- 24 a year, for the tilting frame of a mould press. The lug carries the inboard end of a pivot pin on the base.
- Datum: the pin's axis, which is horizontal and crosswise. The pin is 39.8 mm in diameter.
- The base's side rail has its top 55 mm and its bottom 185 mm below the axis. The lug must stand inboard of the rail's inner face, because a swinging journal fills the space above the rail.
- The base's end rail, as high as the side rail, runs inboard from it. Its rear face is 75 mm in front of the axis.
- A keeper plate, 80 × 26 × 8 mm, locks the pin. It lies on the lug's inboard face, centred 26.2 mm below the axis, with two M8 screws 54 mm apart.
- Load: 10.5 kN across the pin, in any direction as the frame tilts by 30°.
- Dusty indoor air.

With the space above the rail taken, the lug has to hang on the rail's inner face. I cut it from 20 mm S355 plate and run its foot to 115 mm below the axis, so it laps the rail by 60 mm. The foot is 130 mm wide, which leaves 10 mm to the end rail: too narrow for a torch to lay a sound fillet down the front edge. So the lug is welded along its bottom and up its rear edge, with 7 mm fillets. The rail's top corner is rounded by 14 mm, so I count 46 mm of the rear edge. The load acts 109 mm above the middle of these welds, twists them with 1.1 kNm and puts some 70 MPa on them, against about 240 MPa allowed in S355.

A nose of 32 mm radius leaves 12 mm of steel each side of the 40 mm bore. That is 480 mm² in all, or 22 MPa at 10.5 kN. The flanks run tangent from the nose to the foot, so there is no notch where the load spreads.

The plate is thick enough to take the keeper's M8 threads directly, right through, with no nuts behind. The bore has a 1 mm lead-in so that the pin enters easily.

The part in CadQuery (millimetres):

```python
"""Inner pivot lug, drawn lying flat: the pin's axis is z, and y points up on the base."""

import math
import cadquery as cq

PIVOT_Z = 240
SIDES = (-1, 1)  # of the pin's axis, for the keeper's two screws
LEAD = 1  # lead-in of bores, pins and bushes
RAIL_TOP = 185
PIVOT_D = 40
PIVOT_LUG_T = 20
PIVOT_LUG_R = 32
INNER_LUG_FOOT, INNER_LUG_DROP = 130, 60
KEEPER_W = 26
KEEPER_SCREW = 27
KEEPER_BITE = 7
KEEPER_PLAY = 0.2


def keeper_screws(pin_d):
    return [(side * KEEPER_SCREW, KEEPER_BITE - pin_d / 2 - KEEPER_PLAY - KEEPER_W / 2) for side in SIDES]


def lug_outline(r, foot, rise, drop):
    """A round nose about the origin, with flanks that run tangent to a foot."""
    lean = math.acos(r / math.hypot(foot / 2, rise)) - math.atan2(rise, foot / 2)
    x, y = r * math.cos(lean), r * math.sin(lean)
    return (
        cq.Workplane("XY")
        .moveTo(x, y)
        .threePointArc((0, r), (-x, y))
        .lineTo(-foot / 2, -rise)
        .lineTo(-foot / 2, -rise - drop)
        .lineTo(foot / 2, -rise - drop)
        .lineTo(foot / 2, -rise)
        .close()
    )


lug = (
    lug_outline(PIVOT_LUG_R, INNER_LUG_FOOT, PIVOT_Z - RAIL_TOP - 20, INNER_LUG_DROP + 20)
    .extrude(PIVOT_LUG_T)
    .faces(">Z")
    .workplane(origin=(0, 0, 0))
    .hole(PIVOT_D)
    .edges("%CIRCLE")
    .edges(cq.selectors.RadiusNthSelector(0))
    .chamfer(LEAD)
    .faces(">Z")
    .workplane(origin=(0, 0, 0))
    .pushPoints(keeper_screws(PIVOT_D))
    .hole(8)
)

result = lug
```
